Two of these hang a wall grille on a fixed rail, so that staff can lift it off each month without tools. The rail is an upright 1 mm sheet with a level top edge. With the grille in place on its foam gasket, the rail's front face is 2 mm behind the grille's rear face. A filter frame on the grille begins 28 mm above the rail's edge. The grille weighs 41 N with its filter, and this weight should also draw its lower edge toward the gasket. Make 1,200 a year, for humid indoor air.

A level hook would only carry the grille. A slope at 45° also pulls it in: without friction, the push toward the gasket equals the weight, 41 N over the two cleats. That seats the foam but is too little to squeeze it hard.

The cleat is one strip of 1.5 mm stainless 304, 60 mm wide, with a single 45° bend. Its 20 mm upright flange is welded to the back of the grille. The bend lies 3 mm above the rail's edge, so the slope meets the rail's rear corner 3 mm behind the grille, just where the gasket is fully squeezed.

The slope runs on to 10 mm behind the grille and 10 mm down, which leaves 7 mm hooked behind the rail. The flange ends 23 mm above the rail, under the filter frame. The edges are tumbled, because hands come near them every month.

The model, in build123d:

```python
"""Grille cleat. Its slope lies on the rail's edge, so the grille's weight draws it onto its gasket.

The origin is at the bend: x runs back from the grille's rear face, z runs up, and the rail's edge is at z = -3."""

from build123d import *

STIFF = 1.5
FLANGE = 20
CLEAT_W = 60
CLEAT_DROP = 10


def front(x=0, y=0, z=0):
    """A frame on an upright plane: X along x, Y up, Z toward -y."""
    return Pos(x, y, z) * Plane.XZ.location


def both(half):
    return -half, half


def folded(path, t, radii=None):
    """The section of a folded sheet that lies to the left of path. radii: inside, one for each corner."""
    points = [Vector(*p) for p in path]
    ways = [(b - a).normalized() for a, b in zip(points, points[1:])]
    lefts = [Vector(-w.Y, w.X) for w in ways]
    other = [p + (a + b) * (t / (1 + a.dot(b))) for p, a, b in zip(points, lefts[:1] + lefts, lefts + lefts[-1:])]
    with BuildSketch() as section:
        Polygon(*points, *reversed(other), align=None)
        for k, r in enumerate(radii or [t] * (len(path) - 2), 1):
            turns_left = ways[k - 1].cross(ways[k]).Z > 0
            for corner, outside in ((points[k], turns_left), (other[k], not turns_left)):
                fillet(section.vertices().sort_by_distance(corner)[0], r + t * outside)
    return section.sketch


def fold(frame, path, t, span, radii=None):
    """A folded sheet: its section lies in the frame's XY and runs over span along the frame's Z."""
    extrude(frame * Pos(0, 0, span[0]) * folded(path, t, radii), span[1] - span[0], dir=Plane(frame).z_dir)


with BuildPart() as sheet:
    fold(front(), [(0, FLANGE), (0, 0), (CLEAT_DROP, -CLEAT_DROP)], STIFF, both(CLEAT_W / 2))

result = sheet.part
```
